This foot of an upright microscope carries the focus shaft above the lower optics. Datum in mm: optical axis x 0, y 0; bench z 0.
- Tower face y 200: 6.6 holes at x ±56, z 25 and 135.
- Floor plate, top z 5: 4.5 holes at x ±60, y −42 and 112.
- Two 13.97 focus bushes on one axis, y 60, z 80, shoulders at x ±66; load 50 N.
- Field lens mount on the axis: M33 x 1, seat z 83. Cover: M3, x ±40, y 20; its apron (x ±57, in front of y −49) hangs to z 62.
- Stage bracket with guide, 90 wide, sinks behind y 84 to z 60; its rack (x −26 to −12, y 64 to 76) to z 44. The stage drive, from x 42 to the right, sinks to z 147 and reaches back to y 145.5.
- Right-hand controls: 40 mm thumbwheel at x 52, y 18, z 42; 4 mm levers at y 144, 158, 172; 10 mm hole plug at y 159, z 73.
- Left: dimmer bush M7 x 0.75 at y −21, z 41.
- 400 a year.

The part is a hollow box with a bay for the moving stage bracket. At 400 a year a die would not pay, so I sand-cast it in A356, machine the working faces and paint the rest.

The side walls are 5 mm and lean 1 degree, so that the pattern leaves the sand. The deck is 6 mm. The bay is 96 mm wide, 3 mm clear of the bracket on each side, and narrows to 64 mm round the rack. It splits the rear wall into two strips. These are 12 mm thick, which gives each M6 bolt two diameters of thread.

Both bush seats are reamed to 14 mm in one pass from the side, so they share an axis. Each boss holds its bush over 18 mm. Even with all 50 N on one boss, the pressure is 50 / (14 × 18) = 0.2 MPa. A boss that ended with the deck at z 84 wouldn't close round its bush, though: the bore reaches z 87 and would break out in a gap 11.5 mm wide. So each boss has a pad, 22 × 24 mm at x ±57, y 60, up to z 91, which leaves 4 mm of metal over the bore.

The levers pass through slots 7 mm wide, 1.5 mm clear on each side. The thumbwheel has its own window.

The part in CadQuery (millimetres):

```python
"""Base."""

import cadquery as cq
import math

COARSE = {2: 0.4, 3: 0.5, 4: 0.7, 5: 0.8, 6: 1}
DRAFT = math.tan(math.radians(1))
FLOOR = 5
DECK = 84
HALF = 69
BACK = 200
BAND_FRONT = 149
BAND_LOW = 154
PLATE_SCREWS = [(x, y) for x in (-60, 60) for y in (-42, 112)]
BASE_BOLTS = [(x, z) for x in (-56, 56) for z in (25, 135)]
COVER_SCREWS = [(-40, 20), (40, 20)]
DIMMER = (-21, 41)
PLUG = (159, 73)
LEVERS = (144, 158, 172)
FOCUS_Y = 60
FOCUS_Z = 80


def mirrored(*points):
    """A right half outline and its mirror image."""
    return [*points, *[(-u, *rest) for u, *rest in points[::-1] if u]]


def outline(*points):
    """A sketch through (u, v); (u, v, r) rounds the corner."""
    sketch = cq.Sketch().polygon([p[:2] for p in (*points, points[0])])
    for u, v, *r in points:
        if r:
            corner = cq.selectors.NearestToPointSelector((u, v, 0))
            sketch = sketch.reset().vertices(corner).fillet(r[0])
    return sketch.reset()


def block(x0, x1, y0, y1, z0, z1):
    return cq.Workplane("XY", origin=(x0, y0, z0)).box(x1 - x0, y1 - y0, z1 - z0, centered=False)


def tapped(d, depth, plane, places, pitch=None, way=1):
    """Tapped holes to cut, along the plane's normal or (way=-1) against it; a tap's pilot goes three pitches further."""
    pitch = pitch or COARSE[d]
    thread = plane.pushPoints(places).circle(d / 2).extrude(way * depth)
    pilot = plane.pushPoints(places).circle((d - pitch) / 2).extrude(way * (depth + 3 * pitch))
    return thread.union(pilot)


def base_form(inset=0, top=BAND_LOW):
    """The base's drafted sides and leaning, bowed front."""
    def plan(z):
        half, rise = HALF + 1 - inset - (z - FLOOR) * DRAFT, z - FLOOR
        front = inset - 63 + 0.13 * rise
        wire = (
            cq.Workplane("XY", origin=(0, 0, z))
            .moveTo(-half, front)
            .threePointArc((0, inset - 83 + 0.17 * rise), (half, front))
            .lineTo(half, BACK + 9)
            .lineTo(-half, BACK + 9)
            .close()
            .val()
        )
        return wire.fillet2D(14 - inset, [v for v in wire.Vertices() if v.Center().y < 0])
    return cq.Workplane(obj=cq.Solid.makeLoft([plan(z) for z in (FLOOR, top)], True))


def base_body():
    def on_rim(e):
        c = e.Center()
        return (DECK - 0.1 < e.BoundingBox().zmin < BAND_LOW and c.y < BAND_FRONT
                and (abs(c.x) > 1 or c.y < 0))

    above = (
        cq.Workplane("YZ", origin=(-80, 0, 0))
        .placeSketch(outline((-99, DECK), (88, DECK, 10), (166, 176), (-99, 176)))
        .extrude(160)
    )
    pad = (
        cq.Workplane("XY", origin=(57, FOCUS_Y, DECK - 6))
        .placeSketch(cq.Sketch().rect(22, 24).vertices().fillet(3))
        .extrude(91 - (DECK - 6), taper=2)
    )
    return (
        base_form(top=BAND_LOW + 10)
        .cut(above)
        .edges().filter(on_rim).fillet(4)
        .cut(block(-80, 80, 0, 220, BAND_LOW, 180))
        .union(pad)
        .union(pad.mirror("YZ"))  # both bush bores reach above the deck
    )


def base_room():
    """The cored inside, the bay for the stage bracket and the notch for the cover's apron"""
    profile = outline((-99, 0), (188, 0), (188, 149, 4), (150, 149), (91, DECK - 6, 10), (-99, DECK - 6))
    room = base_form(5).intersect(
        cq.Workplane("YZ", origin=(-80, 0, 0)).placeSketch(profile).extrude(160)
    )
    room = room.cut(
        cq.Workplane("XY")
        .pushPoints([(x * 1.1, y) for x, y in PLATE_SCREWS])
        .slot2D(24, 12)
        .extrude(DECK)
    )
    for x in (-80, 48):
        room = room.cut(cq.Workplane("YZ", origin=(x, FOCUS_Y, 89.5)).slot2D(43, 24, 90).extrude(32))
    bay = (
        cq.Workplane("XY", origin=(0, 0, FLOOR))
        .placeSketch(outline(*mirrored((32, 46, 4), (32, 80, 3), (48, 80, 4), (48, 220))))
        .extrude(170 - FLOOR)
    )
    return (
        room.union(bay)
        # clears the stage drive when it is fully down and back
        .union(block(40, 61, 137, BAND_FRONT, 135, 170).edges("|Z").fillet(3))
        .union(block(-57.9, 57.9, -95, -48.4, 61.1, 99))
    )


base = base_body().cut(base_room()).cut(block(-80, 80, BACK, 220, 0, 180))

# control panels
base = (
    base
    .cut(block(68, HALF + 1, 3, 31, 13, 69).edges("|X").fillet(4.5))
    .cut(block(68, HALF + 1, 131, 186, 10, 86).edges("|X").fillet(6))
    .cut(block(-HALF - 1, -68, DIMMER[0] - 16, DIMMER[0] + 16, 22, 68).edges("|X").fillet(8))
    .cut(block(63, 68, 10, 26, 20, 64).edges("|X").fillet(3.5))
    .cut(
        cq.Workplane("YZ", origin=(63, 0, 0))
        .pushPoints([(y, 34) for y in LEVERS])
        .slot2D(45, 7, 90)
        .extrude(5)
    )
)

base = base.cut(cq.Workplane("XY", origin=(0, 0, DECK)).circle(25).extrude(-1))
for x in (-HALF, 66):
    base = base.cut(cq.Workplane("YZ", origin=(x, FOCUS_Y, 86)).slot2D(40, 28, 90).extrude(3))

result = (
    base
    .cut(cq.Workplane("YZ", origin=(-66, FOCUS_Y, FOCUS_Z)).circle(7).extrude(132))
    .cut(cq.Workplane("YZ", origin=(68, *PLUG)).circle(5).extrude(-6))
    .cut(tapped(7, 5, cq.Workplane("YZ", origin=(-68, 0, 0)), [DIMMER], 0.75))
    .cut(tapped(33, 6, cq.Workplane("XY", origin=(0, 0, DECK - 1)), [(0, 0)], 1, way=-1))
    .cut(tapped(3, 7, cq.Workplane("XY", origin=(0, 0, DECK)), COVER_SCREWS, way=-1))
    .cut(tapped(4, 9, cq.Workplane("XY", origin=(0, 0, FLOOR)), PLATE_SCREWS))
    .cut(tapped(6, 13, cq.Workplane("XZ", origin=(0, BACK, 0)), BASE_BOLTS))
)
```
